A welded fixture carries a car's rear axle module. Two long rails run along it, and on each side two of these parts reach outwards to brackets. The datum is the rail's outer face and top.

- The rail is 80 mm high; nothing may stand above its top. It is a 60 × 80 × 6 mm hollow section, its outer corners rounded to 12 mm.
- One arm of each pair carries a bracket plate hung underneath, from 90 to 215 mm out. The other carries an upright bracket plate at 240 mm, 20 mm thick, which stands edge-on to the arm's end, in line with its middle. One design has to serve both.
- Worst load: 5 kN down, 315 mm out from the rail, through the bracket.
- The load's point should sink by less than 1 mm.
- All joints are permanent.
- 240 a year; the shop stocks common steel sections.

Each arm is a short cantilever. The load stands 315 mm from the rail, so its root sees 5 kN × 315 mm = 1.6 kN m. A 60 × 60 × 6 mm hollow section has about 18,700 mm³ of section modulus, which gives 84 MPa. That suits S235. The load's point sinks by some 0.4 mm from the arm's own bending.

At 60 mm high the arm fits beside the 80 mm rail with its top flush. That leaves 20 mm of the rail's face below it, room for a weld along the underside. Along the top the two don't touch: the rail's rounded corner falls away from the end of the arm's upper wall, by 1.6 mm at the wall's inside and 12 mm at its top. This wall takes the load's pull, so the groove must be filled with weld through the wall's full 6 mm and ground flush.

The length is 240 mm, which brings the outer end to the upright bracket. The same piece is long enough for the hung bracket, which ends at 215 mm, so one length serves all four places.

There are no holes. Brackets and rail are welded on, and the closed section also resists twisting if a bracket is loaded off its middle. An open outer end wouldn't suit the upright bracket: that plate's edge would meet only the top and bottom walls, on 20 × 6 mm each, and bridge the 48 mm mouth between them. So the tube is sawn square to 232 mm, and its outer end is closed with a welded plate 8 mm thick and 52 mm square, its corners rounded to 8 mm. This makes up the 240 mm, and the bracket is welded to the plate over its full height. The plate lies 2 mm onto the tube's walls and leaves 4 mm of them bare all round for its own weld. In all four places the closed end faces away from the rail, so the arms of one side are turned end for end.

The part in FreeCAD (millimetres):

```python
"""Axle arm, drawn along y with its middle at the origin. The rail's outer face lies at y = 120, and the rail's top at z = 30. A plate closes the outer end."""

import FreeCAD as App
import Part
from FreeCAD import Vector

SQUARE = (60, 60, 6)
ARM_REACH = 240
END_PLATE = (52, 8, 8)  # side, corner radius, thickness; the upright bracket is welded to it


def rounded_bar(w, h, radius, y, length):
    """A bar along y from the given y, centred on the y axis, with its long edges rounded."""
    bar = Part.makeBox(w, length, h, Vector(-w / 2, y, -h / 2))
    long_edges = [e for e in bar.Edges if e.BoundBox.YLength > length / 2]
    return bar.makeFillet(radius, long_edges)


def hollow_section(size, y, length):
    w, h, wall = size
    outer = rounded_bar(w, h, 2 * wall, y, length)
    inner = rounded_bar(w - 2 * wall, h - 2 * wall, wall, y, length)
    return outer.cut(inner)


size = SQUARE
length = ARM_REACH

plate, corner, thick = END_PLATE

part = hollow_section(size, -length / 2 + thick, length - thick)
part = part.fuse(rounded_bar(plate, plate, corner, -length / 2, thick))

result = part.removeSplitter()
Part.show(result)
```
